On a hand shear, a sheet slid too far left would run into the heel of the moving arm. We want a small fixed stop on the bed to prevent that.

The bed's top is a flat steel flange. Measure from its left end and from its back edge. Two M6 tapped holes wait at 46 mm from the left, 30 and 48 mm forward. The flange's front edge is 60.3 mm forward. The lower blade begins 70 mm from the left, its front edge is 42.3 mm forward, and its top, on which the sheet slides, is 12.3 mm above the flange. Sheets are up to 1.5 mm thick. Even with the arm fully raised, its blade clears the thickest sheet only from 79 mm from the left onwards.

Expect knocks from sheet edges by hand, perhaps 200 N, and nothing may stick up to catch a sleeve or sheet. The shop is dry. 1,000 a year.

To catch the thickest sheet, the stop must rise more than 12.3 + 1.5 = 13.8 mm above the flange. Flat bar 14.3 mm thick does it with 0.5 mm to spare, and needs no machining on its faces.

The block is 19 mm along the bed and 41.3 mm front to back. It ends 0.7 mm inside the flange's front edge and 14.5 mm short of the blade, which leaves the blade free to be adjusted.

As drawn, though, the block does not keep a sheet off the arm. Its right face is 55.5 mm from the bed's left end, and the arm's blade meets the thickest sheet at 79 mm, 23.5 mm too soon. Before it is made, the block must be 43.5 mm along the bed instead of 19, with the screw holes still 9.5 mm from its left face, so that it reaches 80 mm. Its back right corner must be cut away, 24.5 mm along the bed and 26 mm front to back, to pass 2 mm in front of the lower blade. That leaves a weak spot: the longer part begins 44.4 mm forward, and a narrow strip that lies wholly behind it can still slide into the arm. For such strips the lower blade needs a line etched across its top, 80 mm from the bed's left end, to show how far left they may lie.

I choose C45, blackened, since sharp sheet edges would soon mark paint and softer steel. It is sawn to length and drilled for two M6 countersunk screws, 18 mm apart. The heads lie 0.4 mm below the top, so nothing catches. Each countersink is 14.2 mm wide and leaves 2.4 mm of metal on either side.

CAD program (build123d, mm):

```python
"""Stop block.

The origin is the middle of the underside, 46 mm from the bed's left end and 39 mm forward of its back edge.
x runs to the right along the bed, y to the back and z up.
"""

from build123d import *

M6 = 6
M8 = 8
M10 = 10
CLEAR = {M6: 6.6, M8: 8.4, M10: 11}
CSK_HEAD = {M6: 13.44, M10: 22.4}  # ISO 10642
SUNK = 0.4  # countersunk heads lie this far under the face
BLOCK_L, BLOCK_W, BLOCK_H = 41.275, 19, 14.287
BLOCK_HOLES = (-9, 9)
UP = (Align.CENTER, Align.CENTER, Align.MIN)


def countersunk(d):
    CounterSinkHole(CLEAR[d] / 2, CSK_HEAD[d] / 2 + SUNK, counter_sink_angle=90)


with BuildPart() as block:
    Box(BLOCK_W, BLOCK_L, BLOCK_H, align=UP)
    with Locations(*[(0, y, BLOCK_H) for y in BLOCK_HOLES]):
        countersunk(M6)

result = block.part
```
